- Guides the fine screw that sets a pump's dose. It is turned by hand, often, for years.
- The screw is hardened stainless, 3/16 inch with 100 threads an inch.
- The bush sits in an aluminium plate 6.35 mm thick, in a hole of 5/16 inch that may be threaded, and is entered from the front.
- A thumb nut on the same screw, 15.9 mm across its knurl and 12.7 mm across its hub, tightens with the hub against the bush's front face.
- The screw's tip bears on a stop behind the plate, so its load pushes the bush forwards: 70 N in use, and an estimated 2.4 kN if the plate is let go and snaps back.
- The fine thread must stay true to size after fitting.
- Quantity: 600 a year.

The load pushes the bush out the way it went in, so a pressed bush would rely on friction alone, and pressing would also squeeze the fine thread. I screw it in instead, with a 5/16-32 thread and thread lock.

About 4.25 mm of full thread holds it. At 2.4 kN the shear is roughly 2,400 / (π x 7.94 x 4.25 / 2) = 45 MPa, which brass and aluminium both bear; the snap load itself is still to be tested. A relief 6.9 across and 1.6 wide behind the flange lets the flange seat fully.

The flange is 11 mm across and 0.8 thick, and gives the thumb nut a brass face to lock on. The fine thread runs right through, 7.15 mm or 28 pitches, which spreads the wear. Free-cutting brass takes so fine a thread cleanly and doesn't gall on stainless. Both threads are cut in one chucking, so they are coaxial.

The part in OpenSCAD (millimetres):

```openscad
// Adjuster bush.

$fn = 96;

FINE_D = 4.76;      // 3/16-100
NUT_BUSH_D = 7.94;  // 5/16-32
PLATE_T = 6.35;
NUT_BUSH_FLANGE_D = 11;
NUT_BUSH_FLANGE_T = 0.8;
NUT_BUSH_RELIEF_D = 6.9;
NUT_BUSH_RELIEF_W = 1.6;
NUT_BUSH_LEAD = 0.5;

// Revolves an outline of [diameter, z] points about Z.
module turned(points) {
    rotate_extrude()
        polygon([for (p = points) [p[0] / 2, p[1]]]);
}

turned([
    [FINE_D, -PLATE_T],
    [NUT_BUSH_D - 2 * NUT_BUSH_LEAD, -PLATE_T],
    [NUT_BUSH_D, NUT_BUSH_LEAD - PLATE_T],
    [NUT_BUSH_D, -NUT_BUSH_RELIEF_W],
    [NUT_BUSH_RELIEF_D, -NUT_BUSH_RELIEF_W],
    [NUT_BUSH_RELIEF_D, 0],
    [NUT_BUSH_FLANGE_D, 0],
    [NUT_BUSH_FLANGE_D, NUT_BUSH_FLANGE_T],
    [FINE_D, NUT_BUSH_FLANGE_T]
]);
```
